A swinging bar keeps a conveyor's chain tight with a wheel 1100 mm from its pivot, and this part is the bar's hub. It passes through both walls of the bar, a steel tube 38.1 mm wide, at mid-length, and turns on a fixed 16 mm shaft between two side plates whose inner faces are 470.5 mm apart. Bought bronze bushes carry it, 16 mm inside and 22 mm outside, 22 mm long under a flange 28 mm wide and 3 mm thick, with 0.06 mm of play on the shaft. The chain pushes the bar against the pivot with about 560 N, the bar swings slowly through 6°, and the wheel has to stay in line with the chain; 400 a year, in a dusty hall.

The hub must hold a wheel 1100 mm away in line, so it uses the whole width between the side plates. With a bush at each end, 442 mm apart, 0.06 mm of play lets the wheel wander only 0.06 x 1100 / 442 = 0.15 mm.

It is S235 tube, so that it can be welded into the bar, 30 mm outside and 21 mm inside, faced in the lathe and bored 22 mm at each end for the bushes. The bore leaves 2.5 mm round the shaft, so only the bushes touch it. The seats are 25 mm deep, 3 mm more than the bushes need, and let the flanges come home on the end faces, which at 30 mm fully back them.

The length is 464 mm. With two 3 mm flanges that makes 470 mm and leaves 0.5 mm of end play.

The 560 N acts at mid-length and bends the tube with 560 N x 442 mm / 4 = 62 N m. On a section modulus of 2014 mm³ that is 31 N/mm².

The part in FreeCAD (millimetres):

```python
"""Pivot tube."""

import FreeCAD as App
import Part
from FreeCAD import Vector

BUSH_D = 22
BUSH_L = 25
PIVOT_TUBE_D = 30
PIVOT_TUBE_BORE = 21
PIVOT_TUBE_L = 464
SIDES = (-1, 1)


def drill(shape, point, way, d, depth=20):
    """A hole sunk to depth from a face at point that looks that way."""
    return shape.cut(Part.makeCylinder(d / 2, depth + 1, point - way * depth, way))


bottom = Vector(0, 0, -PIVOT_TUBE_L / 2)
tube = Part.makeCylinder(PIVOT_TUBE_D / 2, PIVOT_TUBE_L, bottom)
tube = tube.cut(Part.makeCylinder(PIVOT_TUBE_BORE / 2, PIVOT_TUBE_L, bottom))
for s in SIDES:
    tube = drill(tube, Vector(0, 0, s * PIVOT_TUBE_L / 2), Vector(0, 0, s), BUSH_D, BUSH_L)

result = tube
Part.show(result)
```
